A trim ring closes the view between tyre and hub cover on a mower's rear wheel. It carries no load beyond knocks from twigs and a hose jet.

Datum: the wheel's axis and the outer face of the rim's web.

- The web is flat out to a radius of 76 mm, then slopes up to a rim face 6.5 mm higher at 82 mm.
- The tyre leaves a recess of 88.8 mm radius. Its side stands 11.5 mm above the datum, and nothing may stand higher.
- The hub cover ends at a radius of 57 mm.
- Five wheel screws sit at a radius of 48 mm. Midway between them the web, 3 mm thick, has five 4 mm through holes at a radius of 71 mm, with free space behind.
- It must not rattle or come off, and is never removed.
- Sun, mud, fertiliser.
- Two per mower, 6,000 a year.

Nothing loads this ring, so it should be light and need no screws. I mould it in ASA, which keeps its colour in the sun, with a wall of about 2.5 mm.

Its outer edge, 177 mm across, stands on the rim face inside the tyre's recess with 0.3 mm of room all round. From there the ring rises flush with the tyre's side and then slopes inward as five tabs that end at a radius of 63 mm, 6 mm clear of the hub cover. The gaps between the tabs lie in line with the wheel screws.

Under each tab a small boss rests on the web, and a peg goes on through the 4 mm hole. Once the ring lies in place, heat forms each peg into a head 7 mm wide and 1.6 mm high behind the web. That costs no hardware and can't shake loose. It can't be undone either, which the brief allows.

The model, in build123d:

```python
"""Rear ring, drawn as staked. z is the wheel's axis and points outward; the brief's datum, the outer face of the web, lies at z = 50.5.

For the mould, set staked to False: the pegs are then plain and reach 5.6 mm past the web, with the volume that the heads need.
"""

import math
from collections import namedtuple
from build123d import *

DRAFT = 1.0
WHEEL_FACE = 62
Wheel = namedtuple("Wheel", "radius width carcass ring notch tab cover badge screws")
REAR = Wheel(radius=114, width=70, carcass=105, ring=88.5, notch=73, tab=63, cover=57, badge=20, screws=48)
WHEEL_SCREWS = 5
RIM_FACE = 57
PAD_TOP = 47.5
WEB_TOP = 50.5
PEG, PEG_HEAD = 4, (7, 1.6)
UP = Vector(0, 0, 1)
CUT = Mode.SUBTRACT


def tan(degrees):
    return math.tan(math.radians(degrees))


def polar(radius, degrees):
    return radius * math.cos(math.radians(degrees)), radius * math.sin(math.radians(degrees))


def cone(at, d, height, draft=DRAFT, way=UP):
    """A round boss or core pin, d across at its root, narrowing by the draft; a negative draft widens it."""
    return Solid.make_cone(d / 2, d / 2 - height * tan(draft), height, Plane(at, z_dir=way))


def outline(points, radius=0.0, z=0.0):
    """A face through (x, y) corners, rounded alike, or each (x, y, r) by its own radius."""
    wire = Wire.make_polygon([(p[0], p[1], z) for p in points])
    face = Face(wire)
    for p in points:
        if r := p[2] if len(p) > 2 else radius:
            face = face.fillet_2d(r, [face.vertices().sort_by_distance((p[0], p[1], z))[0]])
    return face if face.normal_at().Z > 0 else -face


def pad(points, z0, z1, draft=DRAFT, radius=0.0):
    """An outline drawn at z0 and raised or sunk to z1, narrowing by the draft; a negative draft widens it."""
    if not draft:
        return Solid.extrude(outline(points, radius, z0), (0, 0, z1 - z0))
    flat = [Vector(p[0], p[1]) for p in points]
    turn = math.copysign(1, sum(a.cross(b).Z for a, b in zip(flat, flat[1:] + flat[:1])))
    shift, far = abs(z1 - z0) * tan(draft), []
    for k, p in enumerate(points):
        a, b = ((q - o).normalized() for o, q in ((flat[k - 1], flat[k]), (flat[k], flat[(k + 1) % len(flat)])))
        corner = flat[k] + UP.cross(a + b) * (turn * shift / (1 + a.dot(b)))
        r = p[2] if len(p) > 2 else radius
        far.append((corner.X, corner.Y, r and r - shift * turn * math.copysign(1, a.cross(b).Z)))
    rings = [outline(points, radius, z0).outer_wire().edges(), outline(far, 0, z1).outer_wire().edges()]
    sides = [side_of_pad(edge, min(rings[1], key=lambda e: (e @ 0.5 - edge @ 0.5).length + 1e3 * (e.geom_type != edge.geom_type))) for edge in rings[0]]
    return Solid(Shell([outline(points, radius, z0), outline(far, 0, z1), *sides])).fix()


def side_of_pad(near, far):
    """The plane or conical face between an edge of a pad's outline and its fellow at the far end."""
    ends = [far @ 0, far @ 1][::1 if (near % 0.5).dot(far % 0.5) > 0 else -1]
    if near.geom_type == GeomType.LINE:
        return Face(Wire.make_polygon([near @ 0, near @ 1, ends[1], ends[0]]))
    axis = Axis(near.arc_center, (near @ 0 - near.arc_center).cross(near % 0))
    return Face.revolve(Edge.make_line(near @ 0, ends[0]), math.degrees(near.length / near.radius), axis)


def turned(profile):
    """An (r, z) profile revolved about z."""
    return Solid.revolve(Face(Wire.make_polygon([(r, 0, z) for r, z in profile])), 360, Axis.Z)


def round_about(shapes, count, start=0.0):
    """Copies evenly spaced about z."""
    return [shape.rotate(Axis.Z, start + k * 360 / count) for k in range(count) for shape in shapes]


def peg_r(wheel):
    return wheel.notch - 2


def ring_underside(wheel):
    return [(wheel.tab, 51.5), (wheel.notch, 56.4), (wheel.ring - 5.3, 59.5), (wheel.ring - 2.6, 58.8), (wheel.ring - 2.5, RIM_FACE)]


wheel = REAR
staked = True

r, notch, tab = wheel.ring, wheel.notch, wheel.tab
(head, high), radius = PEG_HEAD, lambda z: (PEG - 0.12) / 2 - (WEB_TOP - z) * tan(0.6)
tip = PAD_TOP - high * (head / 2 / radius(PAD_TOP - 3)) ** 2
end = [(0, PAD_TOP - high), (head / 2, PAD_TOP - high), (head / 2, PAD_TOP), (radius(PAD_TOP), PAD_TOP)] if staked else [(0, tip), (radius(tip), tip)]
peg = turned([*end, (radius(WEB_TOP + 0.1), WEB_TOP + 0.1), (0, WEB_TOP + 0.1)]).moved(Location((peg_r(wheel), 0)))
gap = [polar(20, -17), polar(notch + 5, -17), polar(notch + 5, 17), polar(20, 17)]
with BuildPart() as piece:
    add(turned([(r, RIM_FACE), (r, RIM_FACE + 1.6), (r - 0.2, 60.8), (r - 5, WHEEL_FACE), (notch, 59), (tab + 0.1, 54), *ring_underside(wheel)]))
    add(round_about([pad(gap, 50, 63, -3) & cone((0, 0, 50), 2 * notch - 1.6, 13, -3)], WHEEL_SCREWS), mode=CUT)
    add(round_about([peg, cone((peg_r(wheel), 0, WEB_TOP), 5, 8, -DRAFT) & turned([(tab, 50), (r, 50), (r, 59), (notch, 57.7), (tab, 52.7)])], WHEEL_SCREWS, 180))

result = piece.part
```
